In a solder-wire feeder, a 4 x 13 x 5 mm ball bearing serves as the pinch roller, and this part holds it on an aluminium slide. The bearing's back rests on a boss with a 3.98 mm hole that runs 6.4 mm through the slide, and 0.1 mm behind the slide is a wall that it rubs along. In front, a cover stands 3.5 mm from the bearing's face. The wire loads the bearing with 10 N, only its outer ring may turn, and the yearly need is 300.

A headed pin, pressed in, holds the bearing without a thread or clip in a space 3.5 mm deep. It is turned from 303 stainless.

The shank is 4.004 mm: a light press in the bearing's inner ring, and 0.024 mm tight in the slide. It is 11.3 mm long, which is 5 mm of bearing and 6.3 mm of slide, so its end stays 0.1 mm inside the slide's back and can't scrape the wall. A 0.3 mm chamfer starts it in the hole.

The head is 6 mm across and 2 mm high. It bears on the inner ring alone and leaves 1.5 mm to the cover. Strength doesn't decide anything here: 10 N at 2.5 mm from the boss bends the shank with about 4 MPa.

The model, in build123d:

```python
"""Pinch pin. Pressed through its bearing into the slide; the head keeps the bearing on."""

from build123d import *

JOURNAL = 0.004
POCKET_FLOOR = 9
PINCH_BEARING = (4, 13, 5)


def outline(plane, points, radius=0, inner=None):
    """A polygon with round corners; inner: another radius for the hollow ones."""
    with BuildSketch(plane) as sketch:
        Polygon(*points, align=None)
        corners = [Vector(p) for p in points]
        turns = [(b - a).cross(c - b).Z for a, b, c in zip(corners[-1:] + corners, corners, corners[1:] + corners[:1])]
        area = sum(a.cross(b).Z for a, b in zip(corners, corners[1:] + corners[:1]))
        for corner, turn in zip(corners, turns):
            if r := inner if inner and turn * area < 0 else radius:
                fillet(sketch.vertices().sort_by_distance(corner)[0], r)
    return sketch.sketch


def turned(points, mode=Mode.ADD):
    """Revolves a half section, given as (radius, z), about Z."""
    revolve(outline(Plane.XZ, points), Axis.Z, mode=mode)


r, foot, under = (PINCH_BEARING[0] + JOURNAL) / 2, 0.2 - POCKET_FLOOR, PINCH_BEARING[2] / 2
with BuildPart() as part:
    turned([(0, foot), (r - 0.3, foot), (r, foot + 0.3), (r, under), (3, under), (3, under + 1.7), (2.7, under + 2), (0, under + 2)])

result = part.part
```
